Your part is the turning nut that raises and lowers a gate valve's stem. Heights are from the yoke's top face.

The steel stem has a Tr36 × 6 left-hand thread; with the valve shut its full thread ends at 50 mm. Thrust is up to 56 kN either way. Two thrust bearings, 50 mm bore and 14 mm high, have their outer faces at 10 and 45 mm and hold the nut between them.

A hollow shaft above drives it with 200 N·m. That shaft ends at 53 mm, is 38 mm inside and 49 mm outside, and has a slot 20.3 mm wide and 10 mm deep across its end. Rain runs down inside it and must not reach the bearings. The nut passes through bores of 50.2 mm, from −4 to 10 mm, and 50.1 mm, from 46.3 to 51.5 mm. The yoke begins at −5 mm.

Grease arrives at 27.5 mm and must also reach the stem's thread. We build 300 a year.

The nut has to turn under 56 kN on a steel thread, so it is turned from aluminium bronze, which slides well on steel.

It starts at −3 mm, 2 mm clear of the yoke, so that 53 mm of thread engage when shut. That is 8.8 turns of π × 33 × 3 mm: 56,000 / 2,750 = 20 MPa on the flanks.

A 66 mm collar, 7 mm thick, fills the gap between the bearings and takes thrust both ways. At its root it sees 56,000 / (π × 50 × 7) = 51 MPa in shear. The bearings press onto 50 mm seats on either side.

Two dogs, 20 mm wide and 10 mm high, enter the shaft's slot with 0.3 mm of play. They pass on torque but no thrust, as 1 mm stays free above them.

O-ring grooves at 3 and 48.5 mm seal in the two bores against rain. A 3 mm hole through the collar at 27.5 mm brings grease to the thread.

The model, in CadQuery:

```python
"""Stem nut."""

from math import radians, tan
import cadquery as cq

STEM_D = 36
LEAD = 6
THRUST_Z = 10
THRUST_H = 14
COLLAR_H = 7
NUT_D = 50
NUT_FOOT = -3
NUT_H = 52
DOG_W = 20
NUT_DOG_H = 10
PRESS = 0.015


def plain(d, start, end):
    return [(d, start), (d, end)]


def groove(face_d, root_d, z, width):
    return cq.Workplane("XY", origin=(0, 0, z - width / 2)).circle(face_d / 2).circle(root_d / 2).extrude(width)


def helix(outside, root, width, angle, lead, turns, left_hand=False):
    """The given turns of a groove that crosses +x at z = 0."""
    mouth = width / 2 + abs(outside + 0.6 - root) / 2 * tan(radians(angle / 2))
    path = cq.Wire.makeHelix(lead, lead, root / 2, lefthand=left_hand)
    turn = (
        cq.Workplane("XZ")
        .polyline([(root / 2, -width / 2), (outside / 2 + 0.3, -mouth), (outside / 2 + 0.3, mouth), (root / 2, width / 2)])
        .close()
        .sweep(path, isFrenet=True)
    )
    return [turn.translate((0, 0, k * lead)) for k in turns]


COLLAR_Z, ROOF_Z = THRUST_Z + THRUST_H, THRUST_Z + 2 * THRUST_H + COLLAR_H
NIPPLE_Z = COLLAR_Z + COLLAR_H / 2
# (diameter, height), up the outside and back down the bore
STEM_NUT = [
    (NUT_D - 2, NUT_FOOT),
    *plain(NUT_D + PRESS, NUT_FOOT + 1, COLLAR_Z),
    *plain(66, COLLAR_Z, COLLAR_Z + COLLAR_H),
    *plain(NUT_D + PRESS, COLLAR_Z + COLLAR_H, NUT_H + NUT_DOG_H - 1),
    (NUT_D - 2, NUT_H + NUT_DOG_H),
    *plain(STEM_D, NUT_H + NUT_DOG_H, NUT_FOOT),
]
NUT_SEALS = [(NUT_D + 1, NUT_D - 4, z, 3.3) for z in (3, ROOF_Z + 3.5)]
NUT_ROOT = (STEM_D - 2, STEM_D + 1, 1.93, 30)  # ISO 2904: the root clears the stem's crest; only this much of the groove is drawn

nut = (
    cq.Workplane("XZ")
    .polyline([(d / 2, z) for d, z in STEM_NUT])
    .close()
    .revolve(360, (0, 0), (0, 1))
)
for seal in NUT_SEALS:
    nut = nut.cut(groove(*seal))
for turn in helix(*NUT_ROOT, LEAD, range(-11, 1), left_hand=True):
    nut = nut.cut(turn.translate((0, 0, NUT_H + NUT_DOG_H)))

flats = (
    cq.Workplane("XY", origin=(0, 0, NUT_H))
    .rarray(1, DOG_W + 60, 1, 2)
    .rect(120, 60)
    .extrude(NUT_DOG_H)
)
grease_way = cq.Workplane("YZ", origin=(33, 0, NIPPLE_Z)).circle(3 / 2).extrude(-18)

result = nut.cut(flats).cut(grease_way)
```
